The inner rings of a wheel's two main bearings are clamped from the front against a fixed spindle by this part, which is also the running face for a planetary stage. Taking the outer ring-shaped face of the front inner ring (bore 40 mm) as datum, the spindle's nose lies 0.3 mm below it, but between 0.02 and 0.34 mm once bearing widths and lengths vary. The nose has three M3 threads on a 19.5 mm circle and, midway between them, three pins with 5 mm collars that rise 1.5 mm above the datum. Gears turn from 1.75 mm above it; the central sun has a 7.75 mm root and a 4 mm shaft through it. Round everything turns a 44 mm recess. The wheel pulls outward with up to 200 N, in grease; 120 are needed a year.

The gap under this plate varies, yet the bearings must always be clamped. So the plate works as a spring: it rests on the inner ring at its edge, and three screws pull its middle towards the nose. I estimate a clamping force of 0.2 to 1.6 kN over the range of gaps, to be tested; at the smallest gap it only just matches the wheel's pull. The screws get only 0.5 N·m.

Spring steel also gives the gears a hard face. I cut the plate by laser from hardened strip, 1.5 mm thick, so nothing warps in a later heat treatment. Before the screws pull it down, the top lies level with the pins' collars and 0.25 mm below the gears.

Its 43 mm diameter covers 1.5 mm of the ring all round and clears the turning recess by 0.5 mm. The 5 mm centre hole passes the shaft but still supports the sun. The collars get 5.5 mm holes and the screws 3.4 mm.

The part in build123d (millimetres):

```python
"""Thrust plate. Clamps the main bearings' inner rings; the second stage runs against it.
Its three screws are tightened in turn to 0.5 N m and no more, with threadlocker, so that it stays elastic."""

import math
from typing import NamedTuple
from build123d import *

CUT_GAP = 0.5  # room beside a laser-cut or folded edge
MODULE = 0.5
RING_TEETH, SUN_TEETH, PLANETS = 60, 18, 3
PLANET_TEETH = (RING_TEETH - SUN_TEETH) // 2
PIN_CIRCLE = MODULE * (SUN_TEETH + PLANET_TEETH)
PIN_COLLAR_D = 5
THRUST_D, THRUST_T = 43, 1.5
CLEARANCE = {2.5: 2.9, 3: 3.4, 4: 4.5, 5: 5.5, 6: 6.6}
DOWN = (0, 0, -1)
ON_BASE = (Align.CENTER, Align.CENTER, Align.MIN)


class Drilling(NamedTuple):
    """A hole from 'at' along 'along': drilled to d, then tapped, countersunk or counterbored."""
    at: tuple
    along: tuple
    d: float
    depth: float
    through: bool = True
    tap: float = 0
    tap_depth: float = 0
    sink: float = 0
    bore: float = 0
    bore_depth: float = 0


def clear(at, along, size, depth):
    return Drilling(at, along, CLEARANCE[size], depth)


def alike(holes):
    """The holes, sorted into patterns of the same sizes."""
    patterns = {}
    for hole in holes:
        patterns.setdefault(hole[2:], []).append(hole)
    return list(patterns.values())


def drill(holes):
    """Cuts the holes into the part that is being built."""
    for pattern in alike(holes):
        hole = pattern[0]
        with Locations(*[Plane(each.at, z_dir=each.along) for each in pattern]):
            Cylinder(hole.d / 2, hole.depth, align=ON_BASE, mode=Mode.SUBTRACT)
            if hole.tap:
                Cylinder(hole.tap / 2, hole.tap_depth, align=ON_BASE, mode=Mode.SUBTRACT)
            if hole.sink:
                Cone(hole.sink / 2, hole.d / 2, (hole.sink - hole.d) / 2, align=ON_BASE, mode=Mode.SUBTRACT)
            if hole.bore:
                Cylinder(hole.bore / 2, hole.bore_depth, align=ON_BASE, mode=Mode.SUBTRACT)


def polar(radius, degrees):
    return radius * math.cos(math.radians(degrees)), radius * math.sin(math.radians(degrees))


def circle_of(diameter, count, z, first=0):
    return [(*polar(diameter / 2, first + 360 * k / count), z) for k in range(count)]


THRUST_HOLES = [Drilling((0, 0, THRUST_T), DOWN, 5, THRUST_T), *[Drilling(at, DOWN, PIN_COLLAR_D + CUT_GAP, THRUST_T) for at in circle_of(PIN_CIRCLE, PLANETS, THRUST_T)],
                *[clear(at, DOWN, 3, THRUST_T) for at in circle_of(PIN_CIRCLE, PLANETS, THRUST_T, 60)]]

with BuildPart() as plate:
    Cylinder(THRUST_D / 2, THRUST_T, align=ON_BASE)
    drill(THRUST_HOLES)

result = plate.part
```
